Design the left outer cover of a delivery robot's body; 3,000 a year. Datum: floor centre, x left, y rear, z up.

It hangs on a steel frame, outer face x 174, whose keyholes at (y, z) (−128, 535), (−130, 815), (134, 530) and (142, 790) lock by a 7 mm drop. The roof plate can hold it down at (158, 49, 957).

It meets a round base, radius 238 with a 3 mm wall, at z 362; the door frame at x 172, x 160 above z 894; the back panel at x 152 above z 446; lower down the right cover at x 0, round the stop button, whose half width falls from 47 at z 363 to 30 at z 432 and which a finger pulls back from above; and the cap at z 979, falling 11° forward of y 85.

It carries a 25 mm light belt at z 667, its lead at y 143, and an ear with screw bosses at (232, ±36, 870). The ear's lidar sits on x 195, M3 holes 43 mm square about y 0, z 852. The ear's lamp board sits inside the cover on x 184, with screws at (y, z) (±17, 897). Luggage knocks it; no screws may show.

A doubly curved cover over 600 mm high, full of fixing points, is injection moulded in ABS. The wall is 3.5 mm, and five level ribs, 9 mm high, stiffen it against knocks.

Four bosses reach in to the frame at x 174, each with an upright web to the wall. Collar screws in them hook into the keyholes. A 20 mm wide lug lies on the roof plate; its single screw stops the cover from lifting out and is hidden under the cap. The lug's hole lies across the mould's opening direction, so it is drilled afterwards.

A lip stands inside the base's rim and keeps that seam flush. The other seams are 0.6 mm, save two. Under the cap it is 0.3 mm. Under the back panel the edge is drafted for the mould, so the seam widens from 0.6 mm at the corner to 2.4 mm below z 446 at x 0. The gap round the stop button is 1.5 mm, with a notch over its top, 26 mm wide across both covers, for the finger.

The light belt lies in a groove 4.5 mm deep, with a 9 mm hole for its lead. The ear gets a flat seat at x 195, 3 mm thick, with the lidar's four holes. Two bosses behind it carry the lamp board, which shines out through a 22 by 16 mm window. Two hollow towers reach out to x 232, so the ear is screwed on from inside.

The model, in CadQuery:

```python
"""Left shell."""

import math
import cadquery as cq


def sin(angle):
    return math.sin(math.radians(angle))


def cos(angle):
    return math.cos(math.radians(angle))


def tan(angle):
    return math.tan(math.radians(angle))


def corners(wide, deep, x=0, y=0):
    return [(x + i * wide / 2, y + j * deep / 2) for i in (-1, 1) for j in (-1, 1)]


LEFT = (1, 0, 0)
RIGHT = (-1, 0, 0)
WALL = 3
THIN = 2.5
SEAM = 0.6
DRAFT = 1
LEAST_DRAFT = 0.6
SHEET = 2
CLEAR = {3: 3.4, 3.5: 3.9, 4: 4.5, 6: 6.6, 8: 9}
BOSS_D, PILOT_D = 7.5, 2.9  # for 3.5 thread-forming screws
LEAD_HOLE, SPRUE_HOLE = 9, 6  # the lead's hole is moulded; the other is drilled, which takes the sprue away
SEAM_R = 238
SEAM_Z = 362
WAIST_Z, WAIST = 667, (193, 180, 206, 10, 6, 24, 16, 0.02)
CROWN_Z, CROWN = 979, (204, 178, 219, 14, 5.5, 14, 0, 0.07)
BELT_H = 25
BELT_DEEP = 4.5
STRIP_LEAD_Y = 143
CABIN_X = 160
FRAME_X = 172
STILE_Z = 894
SHELL_WALL = 3.5
PANEL_X = 152
PANEL_Z = 446
PANEL_R = 12
PADDLE_X = (47, 30)
PADDLE_TOP = 432
FINGER_NOTCH = (13, 7)
EAR_Z = 846
EAR_PAD_X = 195
EAR_PAD_R = 48
EAR_TOWER_X = 232
TOWER_WALL = 2.2
EAR_SCREWS, EAR_LIDAR_Z, EAR_LIDAR_HOLES = [(-36, 870), (36, 870)], 852, 43
EAR_LAMP_Z = 897
LAMP_HOLES = [(-17, 0), (17, 0)]
LAMP_BOSS = 8
RIM_KNEE = 85
RIM_SLOPE = 11
SCREEN_TILT, ROOF_Z = 7, 949
ROOF = cq.Plane((0, 0, ROOF_Z), LEFT, (0, -sin(SCREEN_TILT), cos(SCREEN_TILT)))
ROOF_LUG = (158, 50)
TAB_W, TAB_HOLE, RIB_T = 20, 5.5, 1.8
SHELL_HOOKS = [(-128, 535), (-130, 815), (134, 530), (142, 790)]
SHELL_RIBS, RIB_H = [(405, -28, 30), (405, 50, 74), (470, -30, 33), (600, -30, 33), (740, -30, 36)], 9  # height, and from and to which angle


def block(x0, x1, y0, y1, z0, z1):
    return cq.Solid.makeBox(x1 - x0, y1 - y0, z1 - z0, cq.Vector(x0, y0, z0))


def peg(at, way, d, length, draft=0):
    """A round body of diameter d at its start, which widens along way by the draft."""
    at, way = cq.Vector(at), cq.Vector(way)
    if draft:
        return cq.Solid.makeCone(d / 2, d / 2 + length * tan(draft), length, at, way)
    return cq.Solid.makeCylinder(d / 2, length, at, way)


def pilot(at, way, depth):
    return peg(at, way, PILOT_D, depth, -LEAST_DRAFT)


def root(function, low, high):
    """Where a rising function passes zero."""
    for _ in range(40):
        middle = (low + high) / 2
        low, high = (low, middle) if function(middle) > 0 else (middle, high)
    return low


def plan_radius(plan, angle):
    half, front, back, full_front, full_back, bow_front, bow_back, widening = plan
    deep, full, bow = (front, full_front, bow_front) if sin(angle) < 0 else (back, full_back, bow_back)

    def outside(r):
        across = abs(r * cos(angle)) / (half + widening * r * sin(angle))
        return across**full + abs(r * sin(angle) / (deep - bow * across**2)) ** full - 1

    return root(outside, 100, 320)


def skin_point(angle, z, depth=0):
    """The body flows from the round base into the waist, and widens again to the crown."""

    def surface(a, h):
        far, end = (SEAM_R, SEAM_Z) if h < WAIST_Z else (plan_radius(CROWN, a), CROWN_Z)
        share = (h - WAIST_Z) / (end - WAIST_Z)
        waist = plan_radius(WAIST, a)
        r = waist + (far - waist) * share**2 * (2 - share)
        return cq.Vector(r * cos(a), r * sin(a), h)

    normal = (surface(angle + 0.1, z) - surface(angle - 0.1, z)).cross(surface(angle, z + 1) - surface(angle, z - 1)).normalized()
    level = cq.Vector(normal.x, normal.y, 0)
    return surface(angle, z) - level * (depth / level.Length**2)


def skin(depth):
    """The body's outer solid, depth under its surface; deeper ones run further round."""
    step, beyond = 3, 3 * math.ceil(depth / 2)
    first, last = -57, 96
    sections = []
    for z in range(WAIST_Z - 320, WAIST_Z + 321, 80):
        points = [skin_point(angle, z, depth) for angle in range(first - beyond, last + beyond + 1, step)]
        curve = cq.Edge.makeSpline(points, parameters=[float(k) for k in range(len(points))])
        sections.append(cq.Wire.assembleEdges([curve, cq.Edge.makeLine(points[-1], points[0])]))
    return cq.Workplane(obj=cq.Solid.makeLoft(sections))


MID_WALL = skin(SHELL_WALL / 2)


def side_x(y, z, depth=0):
    return skin_point(root(lambda a: skin_point(a, z, depth).y - y, -60, 60), z, depth).x


def rim_z(y):
    return CROWN_Z - max(RIM_KNEE - y, 0) * tan(RIM_SLOPE)


def under_rim():
    """All that lies between the base and the cap."""
    points = [(-300, SEAM_Z + SEAM), (300, SEAM_Z + SEAM), *((y, rim_z(y) - SEAM / 2) for y in (300, RIM_KNEE, -300))]
    return cq.Workplane("YZ", origin=(-300, 0, 0)).polyline(points).close().extrude(600)


def side_band(high):
    """The light belt's height along a side, drafted for a pull along X."""
    points = [(x, WAIST_Z + s * (high / 2 + (x - FRAME_X) * tan(DRAFT))) for x, s in ((120, -1), (220, -1), (220, 1), (120, 1))]
    return cq.Workplane("XZ", origin=(0, 250, 0)).polyline(points).close().extrude(500)


def paddle_body(grow, y0=200):
    (low, high), foot = PADDLE_X, SEAM_Z + 1
    return (
        cq.Workplane("XZ", origin=(0, y0, 0))
        .polyline([(low, foot), (high, PADDLE_TOP), (-high, PADDLE_TOP), (-low, foot)])
        .close()
        .offset2D(grow, "intersection")
        .extrude(y0 - 255)
        .edges("|Y and >Z")
        .fillet(15 + grow)
        .edges("|Y and <Z")
        .fillet(4 + grow)
    )


def ear_outline(x, half):
    """A round-bottomed outline about the middle of its arc."""
    high = 867 + half - EAR_Z
    return (
        cq.Workplane("YZ", origin=(x, 0, EAR_Z))
        .moveTo(-half, 0)
        .threePointArc((0, -half), (half, 0))
        .lineTo(half, high)
        .lineTo(-half, high)
        .close()
        .val()
    )


def ear_pad(x, half):
    """The flat seat under the ear, from x outward."""
    return cq.Workplane(obj=cq.Solid.makeLoft([ear_outline(x, half), ear_outline(x + 25, half + 25 * tan(2))]))


def side_openings():
    """What the cover leaves free for the door frame, the back panel, the stop button, the finger that pulls it back, and the right cover."""
    front = (
        cq.Workplane("XZ", origin=(0, -90, 0))
        .polyline([(-50, 300), (FRAME_X + SEAM, 300), (FRAME_X + SEAM, STILE_Z + SEAM), (CABIN_X + SEAM, STILE_Z + SEAM), (CABIN_X + SEAM, 1050), (-50, 1050)])
        .close()
        .extrude(200)
        .edges("|Y and >X")
        .edges(">Z")
        .fillet(8 + SEAM)
    )
    back = (
        cq.Workplane("XZ", origin=(0, 300, 0))
        .polyline([(-50, PANEL_Z - 3), (PANEL_X + SEAM, PANEL_Z - SEAM), (PANEL_X + SEAM, 1050), (-50, 1050)])
        .close()
        .extrude(180)
        .edges("|Y")
        .fillet(PANEL_R + SEAM)
    )
    finger = cq.Workplane("XZ", origin=(0, 200, PADDLE_TOP + 1)).ellipse(*FINGER_NOTCH).extrude(-55)
    return front.add(back).add(paddle_body(1.5)).add(finger).add(block(-50, SEAM / 2, 0, 300, 300, 500))


def ear_towers(grow):
    """The bores of the hollow towers that carry an ear"""
    return [peg((EAR_TOWER_X - TOWER_WALL + grow, y, z), RIGHT, 7.2 + 2 * grow, 42, LEAST_DRAFT) for y, z in EAR_SCREWS]


def shell_rib(z, first, last):
    """A level rib that follows the inside of a shell"""
    section = [(SHELL_WALL - 1, -1.1), (SHELL_WALL + RIB_H, -0.6), (SHELL_WALL + RIB_H, 0.6), (SHELL_WALL - 1, 1.1)]
    edges = []
    for depth, up in section:
        lead = depth / 2
        edges.append(cq.Edge.makeSpline([skin_point(first + lead + (last - first - 2 * lead) * k / 12, z + up, depth) for k in range(13)]))
    faces = [cq.Face.makeRuledSurface(a, b) for a, b in zip(edges, edges[1:] + edges[:1])]
    for a, b, c, d in ([e.startPoint() for e in edges], [e.endPoint() for e in edges]):
        faces.append(cq.Face.makeRuledSurface(cq.Edge.makeLine(a, b), cq.Edge.makeLine(d, c)))
    return cq.Solid.makeSolid(cq.Shell.makeShell(faces)).fix()


def boss_gusset(x, y, z, wall_x):
    """An upright web through a boss, which widens toward the wall"""
    return (
        cq.Workplane("YZ", origin=(x + 2, y, z))
        .rect(RIB_T - 0.4, BOSS_D + 2)
        .workplane(offset=wall_x + 4 - (x + 2))
        .rect(RIB_T + 0.2, 36)
        .loft(ruled=True)
        .intersect(MID_WALL)
    )


def shell_lip():
    """Stands inside the round base's rim, and keeps the seam flush"""
    inside, foot = SEAM_R - WALL - 0.2, SEAM_Z + SEAM
    return (
        cq.Workplane("XZ")
        .polyline([(inside - 2, foot - 5.8), (inside, foot - 6), (inside, foot + 0.3), (inside + 1.5, foot + 0.3), (inside + 1.5, foot + 4), (inside - 2, foot + 1.5)])
        .close()
        .revolve(104, (0, 0, 0), (0, 1, 0))
        .rotate((0, 0, 0), (0, 0, 1), -30)
    )


def shell_lug():
    """Lies on the roof; its screw keeps the shell down in the frame's keyholes"""
    x, v = ROOF_LUG
    return (
        cq.Workplane(cq.Plane(ROOF.toWorldCoords((x + 50, v, SHEET + WALL / 2)), ROOF.yDir, RIGHT))
        .rect(TAB_W, WALL + 2 * (x + 50 - FRAME_X - SHEET) * tan(LEAST_DRAFT))
        .extrude(57, taper=LEAST_DRAFT)
        .intersect(MID_WALL)
        .cut(peg(ROOF.toWorldCoords((x, v, 0)), ROOF.zDir, TAB_HOLE, 10))
    )


def make_left_shell():
    room = (
        skin(SHELL_WALL)
        .cut(side_band(BELT_H + 2 * THIN).cut(skin(BELT_DEEP + THIN)))
        .cut(ear_pad(EAR_PAD_X - WALL, EAR_PAD_R + WALL))
    )
    shell = (
        skin(0)
        .cut(side_band(BELT_H).cut(skin(BELT_DEEP)))
        .cut(room.add(ear_pad(EAR_PAD_X, EAR_PAD_R)))
        .intersect(under_rim())
        .cut(side_openings())
    )

    seats = [(FRAME_X + SHEET, y, z, side_x(y, z, WALL)) for y, z in SHELL_HOOKS]
    inner = shell_lip().add(shell_lug()).add([shell_rib(*rib) for rib in SHELL_RIBS])
    for seat in seats:
        inner = inner.add(boss_gusset(*seat))
    shell = shell.union(inner)

    seats += [(EAR_PAD_X - WALL - LAMP_BOSS, y, EAR_LAMP_Z, EAR_PAD_X - WALL) for y, _ in LAMP_HOLES]
    bosses = [peg((x, y, z), LEFT, BOSS_D, wall_x - x + 1.7, LEAST_DRAFT) for x, y, z, wall_x in seats]
    towers = [tower.cut(block(0, EAR_PAD_X - 1, -60, 60, 800, 950)) for tower in ear_towers(TOWER_WALL)]
    shell = shell.union(cq.Workplane().add(bosses)).union(cq.Workplane().add(towers))

    holes = [pilot((x, y, z), LEFT, wall_x - x + 0.8) for x, y, z, wall_x in seats]
    holes += [*ear_towers(0), *(peg((EAR_TOWER_X, y, z), RIGHT, CLEAR[3.5], 3) for y, z in EAR_SCREWS)]
    holes += [peg((180, y, z), LEFT, CLEAR[3], 20) for y, z in corners(EAR_LIDAR_HOLES, EAR_LIDAR_HOLES, 0, EAR_LIDAR_Z)]
    holes += [peg((180, 0, EAR_LIDAR_Z), LEFT, 14, 20), block(180, 200, -11, 11, EAR_LAMP_Z - 8, EAR_LAMP_Z + 8)]
    holes.append(peg((170, STRIP_LEAD_Y, WAIST_Z), LEFT, LEAD_HOLE, 30))
    holes.append(peg((170, 0, WAIST_Z), LEFT, SPRUE_HOLE, 30))
    return shell.cut(cq.Workplane().add(holes))


result = make_left_shell()
```
